Each lift of our vacuum chamber has a carriage driven by a lead screw. Two rods, 22 mm either side of that screw, keep the carriage from turning and also hang up the plate on which it stops. Please design the rod.

At the top it meets the underside of an aluminium lift plate, 8 thick, with an M5 thread right through. At the bottom, 63 below, it carries a 4 mm stop plate with a countersunk M4 hole; the screw there is 10 long.

The carriage slides on the rod in a composite bush of 8 mm bore. Measured up from the rod's lower end, bush and carriage sweep from 0 to 46.

The screw's torque reaches 0.26 N m. If the carriage runs onto the stop plate, the drive pushes with up to 320 N, shared by two rods. The rods work in air. The need is 600 a year.

The screw's torque asks little of the rods: 0.26 N m over 44 mm is 6 N sideways on each. What counts is a smooth, straight running surface and a firm seat at both ends.

The rod is turned from bright 303 bar, which cuts easily and doesn't rust, and then ground centreless to 7.96 mm for the 8 mm bush. The bush is a soft composite, so the rod needs no hardening.

At the top, an M5 stud 7.5 mm long stays within the 8 mm plate, and the shoulder squares the rod against it. The stud's relief is 3.8 mm across; on the stop it sees 160 N / 11.3 mm² = 14 MPa. At the bottom, an M4 hole 9 deep takes the 6 mm of screw that pass the stop plate.

To tighten the stud, two flats 7 mm across take a spanner. They lie 53 to 60 mm up, above the bush's travel, so the bush never runs over their edges.

CAD program (build123d, mm):

```python
"""Guide rod."""

from build123d import *

COARSE = {3: 0.5, 4: 0.7, 5: 0.8, 6: 1, 7: 1, 8: 1.25}  # metric pitches
LIFT_PLATE_T = 8
ROD_D = 8
ROD_THREAD_L = 7.5
ROD_HOLE_L = 9
CARRIAGE_Z = -71
ROD_FLATS = (7, 53, 60)  # for a spanner, above the carriage's travel: across, from, to
ADD, CUT = Mode.ADD, Mode.SUBTRACT
CENTRE = [(0, 0)]


def outline(corners):
    """A polygon; a third number rounds that corner."""
    with BuildSketch() as shape:
        with BuildLine():
            Polyline(*[c[:2] for c in corners], close=True)
        make_face()
        for x, y, r in (c for c in corners if len(c) == 3):
            fillet(shape.vertices().sort_by_distance((x, y, 0))[0], r)
    return shape.sketch


def rectangle(x0, x1, y0, y1, r=0):
    return outline([(x, y, r) if r else (x, y) for x, y in ((x0, y0), (x1, y0), (x1, y1), (x0, y1))])


def slab(sketch, z0, z1, mode=ADD, plane=Plane.XY):
    """Extrudes a sketch between two heights over a plane."""
    extrude(plane.offset(z0) * sketch, z1 - z0, dir=plane.z_dir, mode=mode)


def turned(profile, mode=ADD):
    """Revolves a profile of (radius, height) about z."""
    revolve(Plane.XZ * outline(profile), Axis.Z, mode=mode)


def rod(d, z0, z1, at=CENTRE, mode=ADD):
    with Locations(*[(x, y, (z0 + z1) / 2) for x, y, *_ in at]):
        Cylinder(d / 2, z1 - z0, mode=mode)


def bore(d, z0, z1, at=CENTRE):
    rod(d, z0, z1, at, CUT)


def threaded_end(d, shoulder, tip, pitch=None):
    """The profile of a male thread, from the relief at its shoulder to the chamfer at its tip."""
    pitch = pitch or COARSE[d]
    root, step = d / 2 - 0.75 * pitch, pitch if tip > shoulder else -pitch
    return [(root, shoulder), (root, shoulder + 1.5 * step), (d / 2, shoulder + 2.25 * step), (d / 2, tip - 0.75 * step), (root, tip)]


ROD_L = -LIFT_PLATE_T - CARRIAGE_Z

r, (across, low, high) = ROD_D / 2 - 0.02, ROD_FLATS
with BuildPart() as guide:
    turned([(0, 0), (r - 0.4, 0), (r, 1), (r, ROD_L), *threaded_end(5, ROD_L, ROD_L + ROD_THREAD_L), (0, ROD_L + ROD_THREAD_L)])
    bore(4, 0, ROD_HOLE_L)
    for s in (-1, 1):
        slab(Pos(0, s * (across + 2) / 2) * rectangle(-r, r, -1, 1), low, high, CUT)

result = guide.part
```
